A small 24,000 rpm motor drives a servo's gear train through this pinion. The shaft is ground to 1.494 to 1.500 mm and gives up to 6.4 mN·m at stall, in both directions. The mating wheel has 51 teeth of module 0.3 and 20° pressure angle, shifted by -0.4 and thinned by 0.05 mm for backlash, and is 0.9 mm wide. It turns 9.0 mm from the shaft, between 1.35 and 2.25 mm above the motor's face. The motor's bush ends 0.8 mm above that face, and a fixed roof lies at 2.8 mm. The chamber round the pinion narrows from 4.5 to 4.3 mm. The train needs at least 5.5:1 here. It runs greased. Yearly need: 50,000.

The ratio asks for few teeth, and the shaft sets the limit. Nine teeth give 5.67:1 and leave 0.36 mm of metal between root and bore; eight would leave about 0.2 mm.

A profile shift of +0.4 thickens the teeth at the root and matches the wheel's shift, so the centre distance stays at 9.0 mm. The tooth force is only 6.4 mN·m / 1.35 mm = 4.7 N, which brass carries, and brass turns, sizes and hobs easily.

The bore is sized to 1.48 mm, H6. It is then 0.008 to 0.020 mm tight on the shaft and needs no key or glue. At 1.2 mm the pinion is 0.3 mm wider than the wheel, so full contact survives small errors in height.

The model, in build123d:

```python
"""Motor pinion. Its lower end is at z = 0, which sits 1.2 mm above the motor's face."""

from functools import cache
from math import acos, cos, pi, radians, sin, tan
from build123d import *

PRESSURE_ANGLE = 20
MOTOR_PINION = (9, 0.3, 0.4, 0)
MOTOR_PINION_WIDTH = 1.2
MOTOR_PINION_BORE = 1.48  # pressed onto the motor's 1.5 mm shaft


def polar(radius, angle):
    return radius * cos(angle), radius * sin(angle)


def tip_diameter(gear):
    teeth, module, shift, _ = gear
    return module * (teeth + 2 + 2 * shift)


@cache
def gear_outline(gear, thinner=0):
    """Involute teeth with round roots; one tooth points along +x."""
    teeth, module, shift, backlash = gear
    alpha = radians(PRESSURE_ANGLE)
    base = teeth * module / 2 * cos(alpha)
    tip = tip_diameter(gear) / 2
    root = tip - 2.25 * module
    foot = root + 0.25 * module

    def half_tooth(radius):
        roll = acos(min(base / radius, 1))
        return (pi / 2 + 2 * shift * tan(alpha) - (backlash + thinner) / module) / teeth + tan(alpha) - alpha - tan(roll) + roll

    flank = [(r, half_tooth(r)) for r in (foot + (tip - foot) * k / 5 for k in range(6))]
    pitch = 2 * pi / teeth
    with BuildSketch() as outline:
        with BuildLine():
            for middle in (k * pitch for k in range(teeth)):
                rise = [polar(r, middle - a) for r, a in flank]
                fall = [polar(r, middle + a) for r, a in reversed(flank)]
                Spline(rise)
                ThreePointArc(rise[-1], polar(tip, middle), fall[0])
                Spline(fall)
                ThreePointArc(fall[-1], polar(root, middle + pitch / 2), polar(foot, middle + pitch - flank[0][1]))
        make_face()
    return outline.sketch


teeth = gear_outline(MOTOR_PINION)
with BuildPart() as pinion:
    extrude(teeth, MOTOR_PINION_WIDTH)
    Hole(MOTOR_PINION_BORE / 2)

result = pinion.part
```
